One sliding bar lifts a toy robot's carrier and opens its arms; x runs right from the midplane, y backward and z up, with the bar at the top of its 37 mm stroke. It slides on a 3 mm steel rod at (0, 64.2), between a 6.2 mm wide shelf at z = 91 and another at z = 27, in front of a fixed plate at y = 67.2, and is driven by a 12-tooth pinion of module 0.8 at x = 11.8, z = 60. It carries two rollers, 6 mm across and 2.8 wide, at x = ±3.5, y = 56.6, z = 88.7 on a 14 mm long, 2 mm pin, which are pushed backward with 62 N in all when the arms are open, and it lifts the carrier by its underside at z = 67.4, whose rear edge is at y = 52.7; the drive slips at 45 N, and 100,000 bars are needed a year.

The rollers' thrust is the worst load. With the arms open it acts about 25 mm above the lower shelf, and the rod alone would see 62 × 25 × 39 / 64 = 940 N mm, or 355 MPa, and bend. So the bar's flat back lies 0.02 mm from the plate and slides on it. Greased acetal suits that, and it gives rack, guides and toe in one moulding.

Two 3.5 mm guides stand at the ends of a 27 mm body, to resist tilting by the toe. The rack is 43.5 mm long, enough for the stroke, and its upper end passes beside the narrow shelf.

Three cheeks hold the roller pin, which is pressed in. The toe reaches forward to y = 51, 0.05 mm under the carrier. At 45 N its root sees about 34 MPa.

The mould parts at y = 62.5, with rack behind and cheeks and toe in front. Slides core the rod's holes from above and below, and the pin's hole from the side.

The model, in CadQuery:

```python
"""Draw bar. Rising, it lets the spring shut the arms and then lifts the carrier on its toe. Sinking, it sets the carrier down and then its rollers run down ramps at the arms' roots and open the arms.
Its back slides on the fixed plate, which takes the rollers' thrust; plate and rod are greased."""

import math
import cadquery as cq

FINE_DRAFT = 0.6
PLAY = 0.1
PIN_D = 2
ROD_D = 3
TIGHT = 0.06
LEAD_IN = 0.3
BACKLASH = 0.06  # taken off each tooth
LIFT = 22
RAMP_RUN = 15
PIVOT_Y = 50
CARRIER_Z = 67.4
RACK_MODULE = 0.8
OUTPUT_Z = 12
NOSE_X = 3.5
NOSE_Y = 56.6
NOSE_Z = 88.7
NOSE_W = 2.8
NOSE_PIN_L = 14
BAR_ROD_Y, BAR_FRONT, BAR_SPLIT, BAR_BACK, BAR_LOW, BAR_HIGH, RACK_X = 64.2, 61.5, 62.5, 67.18, 64, 91, 7
BAR_GUIDE = 3.5
OUTPUT_AT = (RACK_X + RACK_MODULE * OUTPUT_Z / 2, 60)


def tan(degrees):
    return math.tan(math.radians(degrees))


def block(x0, x1, y0, y1, z0, z1):
    return cq.Workplane("XY").box(x1 - x0, y1 - y0, z1 - z0, centered=False).translate((x0, y0, z0))


def rib(x0, x1, z0, z1, tip, root, draft=FINE_DRAFT):
    """A drafted block of these sizes at its tip."""
    g = (root - tip) * tan(draft)
    return (
        cq.Workplane("XZ", origin=(0, root, 0))
        .center((x0 + x1) / 2, (z0 + z1) / 2)
        .rect(x1 - x0 + 2 * g, z1 - z0 + 2 * g)
        .extrude(root - tip, taper=draft)
    )


STROKE = LIFT + RAMP_RUN  # from shelf to shelf
RACK_LOW, RACK_HIGH = OUTPUT_AT[1] - 4, OUTPUT_AT[1] + STROKE + 2.5

pitch, half, inner, outer = math.pi * RACK_MODULE, NOSE_PIN_L / 2, NOSE_X - NOSE_W / 2 - PLAY / 2, NOSE_X + NOSE_W / 2 + PLAY / 2

cheek = (
    cq.Workplane("YZ", origin=(-half, 0, 0))
    .polyline([
        (BAR_FRONT, NOSE_Z - 2.3),
        (BAR_FRONT, NOSE_Z + 2.3),
        (NOSE_Y - 2.2, NOSE_Z + 2.2),
        (NOSE_Y - 2.2, NOSE_Z - 2.2),
    ])
    .close()
    .extrude(NOSE_PIN_L)
    .edges("|X").edges("<Y").fillet(2.15)
)

rack = [(3.6, RACK_LOW), (RACK_X - 1.25 * RACK_MODULE, RACK_LOW)]
for k in range(-1, int((RACK_HIGH - OUTPUT_AT[1]) / pitch) + 1):
    flank = [(RACK_X + h, (pitch / 2 - BACKLASH) / 2 - h * tan(20)) for h in (-1.25 * RACK_MODULE, 0.95 * RACK_MODULE)]
    rack += [(x, OUTPUT_AT[1] + k * pitch - w) for x, w in flank] + [(x, OUTPUT_AT[1] + k * pitch + w) for x, w in flank[::-1]]
rack += [(RACK_X - 1.25 * RACK_MODULE, RACK_HIGH), (3.6, RACK_HIGH)]

bar = (
    cq.Workplane("XZ", origin=(0, BAR_SPLIT, 0))
    .polyline(rack)
    .close()
    .extrude(BAR_SPLIT - BAR_BACK)
    .union(block(-3.6, 6, BAR_FRONT, BAR_SPLIT, BAR_LOW, BAR_HIGH))
    .union(block(-3.6, -1.9, BAR_SPLIT, BAR_BACK, BAR_LOW, BAR_HIGH))
)
for z in (BAR_LOW, BAR_HIGH - BAR_GUIDE):
    bar = bar.union(block(-3.6, 3.6, BAR_SPLIT, BAR_BACK, z, z + BAR_GUIDE))
bar = bar.union(block(-half, half, BAR_FRONT, BAR_SPLIT, NOSE_Z - 2.3, BAR_HIGH))

for x0, x1 in ((-half, -outer), (-inner, inner), (outer, half)):
    drafted = (
        cq.Workplane("XZ", origin=(0, BAR_FRONT, 0))
        .center((x0 + x1) / 2, NOSE_Z)
        .rect(x1 - x0, 6)
        .extrude(BAR_FRONT - (NOSE_Y - 3), taper=FINE_DRAFT)
    )
    bar = bar.union(cheek.intersect(drafted))

bar = bar.union(rib(-3.1, 3.1, BAR_LOW + 0.13, CARRIER_Z - 0.05, PIVOT_Y + 1, BAR_SPLIT))

bar_holes = (
    cq.Workplane("XY", origin=(0, BAR_ROD_Y, BAR_LOW))
    .circle((ROD_D + PLAY) / 2)
    .extrude(BAR_HIGH - BAR_LOW)
)
nose_pin_hole = (
    cq.Workplane("YZ", origin=(-half, NOSE_Y, NOSE_Z))
    .circle((PIN_D - TIGHT) / 2)
    .extrude(NOSE_PIN_L)
)
mouth_r = (PIN_D - 0.1) / 2 + LEAD_IN
lead_in = cq.Workplane(
    obj=cq.Solid.makeCone(
        mouth_r,
        mouth_r - 1.2 * LEAD_IN,
        1.2 * LEAD_IN,
        cq.Vector(half, NOSE_Y, NOSE_Z),
        cq.Vector(-1, 0, 0),
    )
)
bar = bar.cut(bar_holes).cut(nose_pin_hole).cut(lead_in)

result = bar
```
